An open shelf rack for paper and film goods has an upright frame at each end; design that frame, 120 a year. The datum is the bottom of its legs. These stand on pads 30 mm across, 285 mm each side of centre. Shelf rails and rungs, up to 19 mm thick, join the legs at heights from 10 to 770 mm and need straight metal there. Reels 520 mm across must fit within the width between the legs. One reel, 190 mm thick and 24 kg, lies on a shelf 781 mm up, and the frame must stop it from sliding off the end. Rack and goods weigh up to 250 kg over four legs, and the carrier brakes at 1.3 m/s². The longest free leg between shelves is 395 mm. Goods are wrapped in film that must not snag or pick up rust or paint.

Film rules out rust, flakes and sharp corners, so the frame is one polished 304 tube, 25 × 1.5 mm, bent into a hoop. The legs leave 545 mm between them for the 520 mm reel.

Braking puts 250 × 1.3 / 4 = 81 N on each leg. Over a 395 mm bay that bends it with 16 N m, or 26 MPa. Weight adds about 6 MPa.

The top bar's centre is 892 mm up, 111 mm above the shelf. That is just over half the reel's thickness, so the bar stops the reel without tipping it. The bends have a 75 mm radius, three tube diameters, and start at 817 mm, above the highest joint.

The part in OpenSCAD (millimetres):

```openscad
/* Rack hoop. */

$fn = 96;

ROLLER_D = 60;
ROLLER_Z = 584;
ROLLER_TOP = ROLLER_Z + ROLLER_D / 2;
FRONT_GUIDE = [105, 273];
REAR_GUIDE = [1127, 1245];
RACK_X = 285;
RACK_TOP = 1527;
HOOP_R = 75;
POST_D = 25;
POST_WALL = 1.5;
GUIDE_PLAY = 5;  // between the rack's board and each guide
BOARD = [656, REAR_GUIDE[0] - FRONT_GUIDE[1] - 2 * GUIDE_PLAY, 18];
FOOT_T = 3;
BOARD_TOP = ROLLER_TOP + BOARD[2];
HOOP_H = RACK_TOP - BOARD_TOP - FOOT_T;

eps = 0.01;

// A solid round bar along the hoop's centre line, its feet lengthened by extra
module hoop(d, extra = 0) {
    bend_x = RACK_X - HOOP_R;
    bend_z = HOOP_H - HOOP_R;

    for (side = [0, 1])
        mirror([side, 0, 0]) {
            // post
            translate([-RACK_X, 0, -extra])
                cylinder(d = d, h = bend_z + extra + eps);
            // bend
            translate([-bend_x, 0, bend_z])
                rotate([90, 0, 0])
                    rotate([0, 0, 90])
                        rotate_extrude(angle = 90, $fn = 192)
                            translate([HOOP_R, 0])
                                circle(d = d, $fn = 96);
        }

    // top bar
    translate([-bend_x - eps, 0, HOOP_H])
        rotate([0, 90, 0])
            cylinder(d = d, h = 2 * (bend_x + eps));
}

difference() {
    hoop(POST_D);
    hoop(POST_D - 2 * POST_WALL, extra = 1);
}
```
